Under a drone's hub hangs a plate that carries the battery on top and the camera suspension below. From the hub's axis, x forward and y left, in mm, eight M3 posts hold it at (±50.4, ±56.3) and (±23.6, ±71.8). The suspension hangs from four M3 posts of 6 mm diameter at x = -40 and 10, y = 72 and -44. The pack is centred: 165 x 76 x 48 mm and 1.35 kg, held down by two 20 mm straps at x = ±63. A stop behind it has two M3-size screws at (-88.5, ±18) and a foot reaching back to x = -94.5. The battery socket, 20.5 x 10 mm with its long side across, sits at (-48, -110) with screws 15 mm to each side along y. A hard landing puts 40 N on it from the pack and about 57 N from the camera suspension. Outdoor use; 50 a year.

Everything here bolts to one level, so a flat plate does the whole job, and at fifty a year laser cutting needs no tool. I choose 2 mm 7075-T6 for its strength at low mass.

The outline follows the screws: a disc of 80 mm radius round the eight posts, a rectangle of 158 x 90 mm under the pack, and a 14 mm pad for the suspension post at (-40, 72), which lies beyond the disc. A tail 48 mm wide carries the stop. An ear on the right reaches out to the battery socket, so the plug is free of the pack and posts.

Four slots of 24 x 3 mm lie right at the pack's sides, so the straps pull straight down. Two windows of 44 x 60 mm under the middle of the pack save 29 g; the bar between them and the rim still carry it. Rounded corners keep the windows from starting cracks. The outline's inside corners, where tail, ear, pad, rectangle and disc meet, would start them too if they were left sharp, so they are rounded to 3 mm.

The model, in build123d:

```python
"""Battery tray. Carries the battery above and the damper frame below."""

import math
from build123d import *

CUT = Mode.SUBTRACT
M3_CLEAR = 3.4
ARM_ANGLES = [60 * k for k in range(6)]
PLATE_T = 2
CLAMP_PITCH = 31
CLAMP_SIDES = (-CLAMP_PITCH / 2, CLAMP_PITCH / 2)
HUB_R = 83
ROOT_CLAMPS = (42, 74)
TRAY_R = 80
TRAY_FRONT = 79
EC5_AT = (-48, -110)
EC5_SIZE = (20.5, 10)
EC5_HOLES = [(0, -15), (0, 15)]
BATTERY, STRAP_X, STRAP_W, STRAP_T = (165, 76, 48), 63, 20, 1.2  # the cross straps close on the pack's side, clear of the posts
BATTERY_STOP, STOP_HOLES = (12, 48, 22), [(-BATTERY[0] / 2 - 6, y) for y in (-18, 18)]
GIMBAL_AT = (20, 14, -207)
FRAME_POST_X = (-40, 10)
FRAME_POST_ROW = 58
FRAME_POSTS = [(x, GIMBAL_AT[1] + y) for x in FRAME_POST_X for y in (-FRAME_POST_ROW, FRAME_POST_ROW)]


def polar(r, angle):
    return r * math.cos(math.radians(angle)), r * math.sin(math.radians(angle))


def turn(point, angle):
    return polar(math.hypot(*point), angle + math.degrees(math.atan2(point[1], point[0])))


POST_HOLES = [turn((ROOT_CLAMPS[1], y), a) for a in ARM_ANGLES if a % 180 for y in CLAMP_SIDES]


def outline(points, radius=0, plane=Plane.XY):
    """A sketch through the points, its corners rounded."""
    with BuildSketch(plane) as sketch:
        Polygon(*points, align=None)
        if radius:
            fillet(sketch.vertices(), radius)
    return sketch.sketch


def prism(points, z0, z1, radius=0, plane=Plane.XY, mode=Mode.ADD):
    extrude(outline(points, radius, plane.offset(z0)), z1 - z0, dir=plane.z_dir, mode=mode)


def block(x0, x1, y0, y1, z0, z1, radius=0, plane=Plane.XY, mode=Mode.ADD):
    prism([(x0, y0), (x1, y0), (x1, y1), (x0, y1)], z0, z1, radius, plane, mode)


def boss(d, z0, z1, at=((0, 0),), plane=Plane.XY, mode=Mode.ADD):
    with BuildSketch(plane.offset(z0)) as sketch:
        with Locations(*at):
            Circle(d / 2)
    extrude(sketch.sketch, z1 - z0, dir=plane.z_dir, mode=mode)


def holes(d, z0, z1, at=((0, 0),), plane=Plane.XY):
    boss(d, z0, z1, at, plane, CUT)


def slots(length, width, z0, z1, at=((0, 0),), angle=0, plane=Plane.XY, mode=CUT):
    with BuildSketch(plane.offset(z0)) as sketch:
        with Locations(*at):
            SlotOverall(length, width, rotation=angle)
    extrude(sketch.sketch, z1 - z0, dir=plane.z_dir, mode=mode)


def inside_corners(part):
    """The upright edges at which a plate's outline turns inward."""
    solid = part.solid()
    filled = lambda e: sum(solid.is_inside(e @ 0.5 + Vector(polar(0.2, 5 + 10 * k))) for k in range(36))
    return [e for e in part.edges().filter_by(Axis.Z) if filled(e) > 19]


with BuildPart() as part:
    boss(2 * TRAY_R, 0, PLATE_T)
    block(-TRAY_FRONT, TRAY_FRONT, -HUB_R, HUB_R, 0, PLATE_T, mode=Mode.INTERSECT)
    block(-TRAY_FRONT, TRAY_FRONT, -45, 45, 0, PLATE_T, 5)
    block(-BATTERY[0] / 2 - BATTERY_STOP[0], 0, -BATTERY_STOP[1] / 2, BATTERY_STOP[1] / 2, 0, PLATE_T, 3)
    boss(14, 0, PLATE_T, FRAME_POSTS)
    x, y = EC5_AT  # an ear holds the battery socket
    prism([(x - 8, y - 19.5), (x + 8, y - 19.5), (x + 8, y + 8), (x + 40, y + 40), (x + 6, y + 52), (x - 8, y + 18)], 0, PLATE_T, 6)
    fillet(inside_corners(part), 3)  # where the joined shapes meet
    slots(EC5_SIZE[0] + 0.2, EC5_SIZE[1] + 0.2, 0, PLATE_T, [EC5_AT], 90)
    holes(M3_CLEAR, 0, PLATE_T, POST_HOLES + FRAME_POSTS + STOP_HOLES + [(x + u, y + v) for u, v in EC5_HOLES])
    strap_y = (BATTERY[1] + STRAP_T) / 2
    slots(STRAP_W + 4, 3, 0, PLATE_T, [(x, y) for x in (-STRAP_X, STRAP_X) for y in (-strap_y, strap_y)])
    for x in (-48, 4):  # windows
        block(x, x + 44, -30, 30, 0, PLATE_T, 6, mode=CUT)

result = part.part
```
